- Closes the back of a small motor in a robot joint and holds its rear bearing.
- Datum: the end face of the motor's sleeve, z = 0, positive into the motor.
- Sleeve: 50 mm bore, 64 mm outside, M3 threads on a 57 mm circle at 70°, 135°, 225° and 315°.
- Bearing: 32 mm outside, 7 mm wide, from z = +2 to −5. Behind it a wave spring, 1.5 mm high as fitted, pushes with 100 N.
- Brake, on the back: a centring nose 25.97 mm across and 1.5 mm long, and three M3 screws on a 42 mm circle at 60°, 180° and 300°. It holds 0.6 N m.
- Three M3 posts for a circuit board, on the 57 mm circle at 0°, 108° and 252°.
- Motor leads pass outside radius 34.
- Clean and dry; up to 70 °C.
- 1,200 a year.

Bearing, sleeve and brake must share one axis, so this is a lathe part: turned from 6061 bar, then drilled and tapped on a mill.

A pilot, 49.97 mm across and 2 mm long, centres it in the sleeve. The flange is 64 mm across, like the sleeve, and 8 mm thick. The bearing's 32 mm seat starts at the pilot's face and is 8.5 mm deep, for the 7 mm bearing and the 1.5 mm spring. A lip 1.5 mm thick remains behind the spring. Its 26 mm bore also centres the brake's nose, so the lip does two jobs.

The four M3 heads, 3 mm high, are sunk 3.5 mm, so they lie 0.5 mm below the back, clear of whatever sits on it. The holes for brake and posts are tapped right through, which avoids blind threads.

The tight spot is the rim: the 6 mm counterbores on the 57 mm circle leave only 0.5 mm of metal outside them. The load there is small, but it must be machined with care.

The model, in OpenSCAD:

```openscad
// Small end shield. The end face of the motor's sleeve, the brief's datum, lies at z = -15 here; positive is into the motor.

$fn = 96;
eps = 0.1;

SLIP = 0.015;
LEAD = 0.5;
CLEAR = 3.4;
COUNTERBORE = 6;
BRAKE_ANGLES = [60, 180, 300];
SPRING_GAP = 1.5;
BALL_WIDTH = 7;
SHIELD_THICK = 8;
SHIELD_PILOT = 2;
SHIELD_SUNK = 3.5;

// J4 to J6; J4 has a longer housing.
motor_r = 25;
sleeve_r = 32;
sleeve_end = -15;
brake_holes_r = 21;
post_r = 28.5;
post_angles = [108, 252];
shield_angles = [70, 135, 225, 315];
shield_holes_r = post_r;

face = sleeve_end + SHIELD_PILOT;
pilot = motor_r - SLIP;
ball_r = 32 / 2;
back = sleeve_end - SHIELD_THICK;
floor_z = face - BALL_WIDTH - SPRING_GAP;

// Places on a circle
module round_about(r, angles, z) {
    for (a = angles)
        rotate([0, 0, a]) translate([r, 0, z]) children();
}

module through(d, depth) {
    translate([0, 0, -eps]) cylinder(d = d, h = depth + eps);
}

module counterbored(sunk, depth) {
    through(CLEAR, depth);
    through(COUNTERBORE, sunk);
}

// Outside and inside
module shield_outline() {
    polygon([
        [pilot - LEAD, face],
        [pilot, face - LEAD],
        [pilot, sleeve_end],
        [sleeve_r, sleeve_end],
        [sleeve_r, back],
        [ball_r - 3, back],
        [ball_r - 3, floor_z],
        [ball_r, floor_z],
        [ball_r, face - LEAD],
        [ball_r + LEAD, face]
    ]);
}

difference() {
    rotate_extrude() shield_outline();
    round_about(shield_holes_r, shield_angles, back)
        counterbored(SHIELD_SUNK, SHIELD_THICK + 1);
    round_about(post_r, concat([0], post_angles), back)
        through(3, SHIELD_THICK + 1);
    round_about(brake_holes_r, BRAKE_ANGLES, back)
        through(3, SHIELD_THICK + SHIELD_PILOT + 1);
}
```
